Please design the screw that drives a landing gear retract, 1,000 a year. Zero is the upper thrust bearing's lower face; the motor is above.

- Two thrust ball bearings, 5 × 12 × 4 mm, one from 0 to 4 above, one from 0.8 to 4.8 below. The screw pushes on both, with up to 350 N either way.
- Gearbox shaft: a tang 2 mm thick and 3 mm wide, its tip 2.0 above; the round 3 mm shaft begins 5.5 above. It must turn the screw but take no thrust. The bearings are sprung, so the screw can rise 0.4 mm.
- Guide bush: 4.0 mm bore, from 6.2 to 8.7 below.
- Bronze nut: M4 × 0.7, 6.4 mm long, its middle travelling from 16 to 47 below.

Torque is 0.09 N m, briefly 0.2. The frame ends 54 below. The thread is open to dust, greased.

A slim thread under thrust and sudden torque calls for strong steel: pre-hardened 42CrMo4, turned and threaded on a centre, then blackened. At 350 N the 3.14 mm thread core sees 45 MPa.

A collar 0.8 mm thick sits between the bearings. At 8.5 mm across it reaches out to the ball circle, so it backs the washers where the balls press. Journals of 4.97 mm, 4.8 mm long, carry the bearings on either side.

A slot across the head, 2.1 mm wide and 3.8 mm deep, takes the tang. They overlap by 2.8 mm, and 1.0 mm stays free below the tang's tip, or 0.6 mm when the screw rises fully. The head's end stays 0.7 mm below the round shaft, or 0.3 mm at full rise. So no thrust reaches the gearbox.

Below the lower journal, a plain 3.97 mm shank runs in the guide bush; a thread there would wear it. The thread is 41.5 mm long: 31 mm of travel, 6.4 mm of nut and about 4 mm to spare.

The part in CadQuery (millimetres):

```python
"""Lead screw. Its head's end face lies on z = 0, the brief's zero at z = -4.8."""

import cadquery as cq

EDGE = 0.2  # chamfer on the journals' outer ends
SLIP = 0.03  # play of a pilot or journal in its hole
M4 = dict(d=4, pitch=0.7, head=8, rim=0.3, torx=3.95, hole=4.2)
SCREW_L, SCREW_THREAD_L, SCREW_TIP = 56, 41.5, 0.5
SCREW_COLLAR_D, SCREW_COLLAR_L, JOURNAL_L = 8.5, 0.8, 4.8
DRIVE_SLOT_W, DRIVE_SLOT_L = 2.1, 3.8  # its floor stays clear of the tang when the screw rises fully
THRUST_BORE = 5


def half_section(*points):
    """The section of a round piece, as (diameter, z) points."""
    return cq.Workplane("XZ").polyline([(d / 2, z) for d, z in points]).close()


SCREW_JOURNAL, SCREW_SHANK, SCREW_HEAD_L = THRUST_BORE - SLIP, M4["d"] - SLIP, 2 * JOURNAL_L + SCREW_COLLAR_L

journal, thread_end = SCREW_JOURNAL, SCREW_THREAD_L - SCREW_L
screw = half_section(
    (0, 0), (journal - 2 * EDGE, 0), (journal, -EDGE), (journal, -JOURNAL_L), (SCREW_COLLAR_D, -JOURNAL_L),
    (SCREW_COLLAR_D, JOURNAL_L - SCREW_HEAD_L), (journal, JOURNAL_L - SCREW_HEAD_L), (journal, EDGE - SCREW_HEAD_L), (journal - 2 * EDGE, -SCREW_HEAD_L),
    (SCREW_SHANK, -SCREW_HEAD_L), (SCREW_SHANK, thread_end), (M4["d"], thread_end),
    (M4["d"], SCREW_TIP - SCREW_L), (M4["d"] - 2 * SCREW_TIP, -SCREW_L), (0, -SCREW_L),
).revolve(360, (0, 0, 0), (0, 1, 0))

# the gearbox's tang floats in it and takes no thrust
drive_slot = cq.Workplane("XY").rect(DRIVE_SLOT_W, SCREW_COLLAR_D).extrude(-DRIVE_SLOT_L)

result = screw.cut(drive_slot)
```
